A robot's forearm hangs from its elbow by this part, which also squeezes the joint so that it stays where staff set it. The upper arm ends in a block 52 mm wide with a 1.5 mm friction disc on each side, and an M6 bolt passes through as the pivot; a 6 mm dowel fixed in the block stands out on both sides, 20 mm from the pivot, and as the elbow bends by its 80° it moves from 80° below the horizontal up to level, on the rear side. The forearm's seat lies 41 mm below the pivot and takes 4.2 mm screws at x = ±15, 0 and 19 mm behind the pivot; a hand 261 mm below may be pulled sideways with 200 N, and 22 parts are needed a year.

The legs must give a little, so that the pivot bolt can press them onto the discs, yet carry the sideways pull. That is 200 × 0.261 = 52 N m, or 0.9 kN up one leg and down the other at 58 apart. The 3 mm base is weakest, over the 14 between leg and screws: up to 900 × 14 / 49 = 257 MPa. That is a third past the 193 at which aluminium 5052-H32 yields, so a full pull could bend a fork of it for good. The sheet is therefore S355MC steel, also 3 mm thick, which yields at 355, or 1.38 times that stress. Its legs are three times as stiff as aluminium ones, but the M6 bolt still presses them on, at about 50 N a leg for each 0.1 mm, since the base bends with them. The fork weighs 137 g, 90 more than in aluminium, and is painted against rust. A full pull is still to be tested.

A strip bent into a U does it in one piece: 55 inside, for the block and both discs, and 61 outside, with an inside radius of 3 at the bends. The pivot's 6.2 hole is drilled through both legs after bending, so the two lie in line.

An arc slot of 6.4 at 20 from the pivot spans the 80°, and its ends stop the dowel. The legs are 42 wide to enclose that slot, with the top corners rounded by 10. Four holes of 4.6 in the base take the screws.

The part in CadQuery (millimetres):

```python
"""Elbow fork. z = 0 is the underside of its base, on the forearm's seat; the pivot lies 41 above that, and +y points to the rear."""

import math

import cadquery as cq

SIDES = (1, -1)  # the robot's left (+x), then its right


def paired(*spots):
    return [(s * x, y) for x, y in spots for s in SIDES]


ELBOW_RANGE = (0, 80)
TONGUE_W = 52
DISC_T = 1.5
FORK_T = 3  # steel S355MC; aluminium 5052-H32 would yield under a full sideways pull
FORK_BASE = -41
FORK_SCREWS = paired((15, 0), (15, 19))
ELBOW_PIN_D = 6
ELBOW_PIN_R = 20
ELBOW_PIN_ANGLE = -80
ELBOW_BORE = 6.2


def polar(r, angle):
    a = math.radians(angle)
    return (r * math.cos(a), r * math.sin(a))


FORK_X = TONGUE_W / 2 + DISC_T + FORK_T

t = FORK_T
height = 10 - FORK_BASE

# every bend has an inside radius of one thickness
inside = (
    cq.Workplane("XY", origin=(0, -20, t))
    .box(2 * (FORK_X - t), 60, height, centered=(True, False, False))
    .edges("|Y and <Z")
    .fillet(t)
)
fork = (
    cq.Workplane("XY", origin=(0, -12, 0))
    .box(2 * FORK_X, 42, height, centered=(True, False, False))
    .edges("|X and >Z")
    .fillet(10)
    .edges("|Y and <Z")
    .fillet(2 * t)
    .cut(inside)
)

# pivot bore and the arc slot for the elbow pin
start, end = ELBOW_PIN_ANGLE, ELBOW_PIN_ANGLE + ELBOW_RANGE[1]
middle = (start + end) / 2
slot_w = ELBOW_PIN_D + 0.4
r_in, r_out = ELBOW_PIN_R - slot_w / 2, ELBOW_PIN_R + slot_w / 2
pivot = (
    cq.Workplane("YZ", origin=(0, 0, -FORK_BASE))
    .circle(ELBOW_BORE / 2)
    .extrude(FORK_X + 1, both=True)
)
slot = (
    cq.Workplane("YZ", origin=(0, 0, -FORK_BASE))
    .moveTo(*polar(r_out, start))
    .threePointArc(polar(r_out, middle), polar(r_out, end))
    .tangentArcPoint(polar(r_in, end), relative=False)
    .threePointArc(polar(r_in, middle), polar(r_in, start))
    .tangentArcPoint(polar(r_out, start), relative=False)
    .close()
    .extrude(FORK_X + 1, both=True)
)

screws = cq.Workplane("XY").pushPoints(FORK_SCREWS).circle(4.6 / 2).extrude(t)

result = fork.cut(pivot).cut(slot).cut(screws)
```
